- Job: the turning outer part of a ball bearing collet nut. It screws onto a chuck and pushes a thrust ring toward the chuck through balls. Distances are from the front face.
- Chuck: M48x2 right hand, entering from behind.
- Ring: 44.8 mm across, 10 mm long, flush with the front, free to turn.
- Balls: 28 of 5 mm, on a 44.8 mm circle at 5.3 mm.
- Ball-filling plug: 6 mm across, radial, at 5.3 mm; it carries its piece of raceway.
- Plug's dowel: 2.5 x 24 mm, parallel to the axis at 27.2 mm radius, from 4 to 28 mm.
- Wrench: hook type DIN 1810 A 58-62, 140 Nm.
- Loads: 38 kN thrust, 19 kN reversed, 2 kN a ball.
- Spins at 25,000 rpm in coolant and chips; no heavy side.
- Length: 34 mm at most.
- 4,000 a year.

The balls need a hard track, while the wrench slots need a tough core. I choose 16MnCr5, turned from thick tube, milled and drilled, case-hardened 0.7 mm deep and then ground.

The outside is 60 mm, mid-range for the wrench. Six slots 3 mm deep leave 2.1 mm over the raceway, so the two cases do not meet. Their floor edges have a 0.5 mm radius against quench cracks.

The ring's seat is 45 mm across and 10 mm long. A 48.6 mm relief follows, where the threading tool and wheel run out, then 15 mm of thread, making 30 mm in all. The raceway radius is 2.57 mm, just over the ball's.

The plug's hole sits midway between two slots, where the wall is full. The dowel's hole is a press fit near the plug and 2.6 mm wide for the first 17 mm, which leaves room for retaining compound. A blind hole opposite, 3.5 mm deep, balances it.

The model, in CadQuery:

```python
"""Nut body."""

from math import cos, radians
import cadquery as cq

NUT_D = 60
NUT_LENGTH = 30
FACE_D = 53.5
FRONT_CHAMFER = 2.2  # along the axis
REAR_CHAMFER = 1
EDGE_BREAK = 0.2
SEAT_D = 45
THREAD_D = 48
THREAD_LENGTH = 15
THREAD_START = NUT_LENGTH - THREAD_LENGTH
THREAD_CHAMFER = 0.3  # beyond the thread's root, at both ends
RELIEF_D = THREAD_D + 2 * THREAD_CHAMFER
RELIEF_FILLET = 0.8
SLOT_COUNT = 6
SLOT_WIDTH = 6.5
SLOT_DEPTH = 3
SLOT_LENGTH = 23.5
SLOT_FILLET = 0.5  # against quench cracks
RING_CLEARANCE = 0.2
RING_D = SEAT_D - RING_CLEARANCE
RING_LENGTH = 10
BALL_D = 5
BALL_CIRCLE_R = RING_D / 2
BALL_Z = 5.3
GROOVE_R = 2.57  # to 0.01 over
CONTACT_ANGLE = 20  # unloaded, with balls sorted for 0.01 to 0.025 of radial play; 43 at the rated thrust
GROOVE_OFFSET = (GROOVE_R - BALL_D / 2) * cos(radians(CONTACT_ANGLE))
BODY_GROOVE_CENTRE = BALL_CIRCLE_R - GROOVE_OFFSET
PLUG_D = 6
PLUG_ANGLE = 270  # midway between two slots
PIN_D = 2.5
PIN_R = 27.2
PIN_HOLE_D = PIN_D - 0.005
PIN_CLEAR_D = 2.6  # behind the fit, where retaining compound bonds the pin
PIN_CLEAR_DEPTH = 17
BALANCE_DEPTH = 3.5  # of a like hole opposite, which balances the pin's

body = (
    cq.Workplane("XZ")
    .moveTo(SEAT_D / 2 + EDGE_BREAK, 0)
    .lineTo(FACE_D / 2, 0)
    .lineTo(NUT_D / 2, FRONT_CHAMFER)
    .lineTo(NUT_D / 2, NUT_LENGTH - REAR_CHAMFER)
    .lineTo(NUT_D / 2 - REAR_CHAMFER, NUT_LENGTH)
    .lineTo(RELIEF_D / 2, NUT_LENGTH)
    .lineTo(THREAD_D / 2, NUT_LENGTH - THREAD_CHAMFER)
    .lineTo(THREAD_D / 2, THREAD_START)
    .lineTo(RELIEF_D / 2, THREAD_START - THREAD_CHAMFER)
    .lineTo(RELIEF_D / 2, RING_LENGTH + RELIEF_FILLET)
    .tangentArcPoint((-RELIEF_FILLET, -RELIEF_FILLET))
    .lineTo(SEAT_D / 2 + EDGE_BREAK, RING_LENGTH)
    .lineTo(SEAT_D / 2, RING_LENGTH - EDGE_BREAK)
    .lineTo(SEAT_D / 2, EDGE_BREAK)
    .close()
    .revolve(360, (0, 0, 0), (0, 1, 0))
)

# Outer raceway
groove = (
    cq.Workplane("XZ")
    .moveTo(BODY_GROOVE_CENTRE, BALL_Z)
    .circle(GROOVE_R)
    .revolve(360, (0, 0, 0), (0, 1, 0))
)
body = body.cut(groove)

# Wrench slots, open to the front
slot = (
    cq.Workplane("YZ", origin=(NUT_D / 2 - SLOT_DEPTH, 0, 0))
    .slot2D(2 * SLOT_LENGTH, SLOT_WIDTH, 90)
    .extrude(2 * SLOT_DEPTH)
    .faces("<X")
    .edges()
    .fillet(SLOT_FILLET)
)
for i in range(SLOT_COUNT):
    body = body.cut(slot.rotate((0, 0, 0), (0, 0, 1), i * 360 / SLOT_COUNT))

# Filling hole
plug_hole = (
    cq.Workplane("YZ", origin=(0, 0, BALL_Z))
    .circle(PLUG_D / 2)
    .extrude(NUT_D)
    .rotate((0, 0, 0), (0, 0, 1), PLUG_ANGLE)
)
body = body.cut(plug_hole)

# Pin hole and balancing hole
body = (
    body.copyWorkplane(cq.Workplane("XY", origin=(0, 0, NUT_LENGTH)))
    .polarArray(PIN_R, PLUG_ANGLE, 360, 1)
    .cboreHole(PIN_HOLE_D, PIN_CLEAR_D, PIN_CLEAR_DEPTH, NUT_LENGTH - BALL_Z)
    .polarArray(PIN_R, PLUG_ANGLE - 180, 360, 1)
    .hole(PIN_CLEAR_D, BALANCE_DEPTH)
)

result = body
```
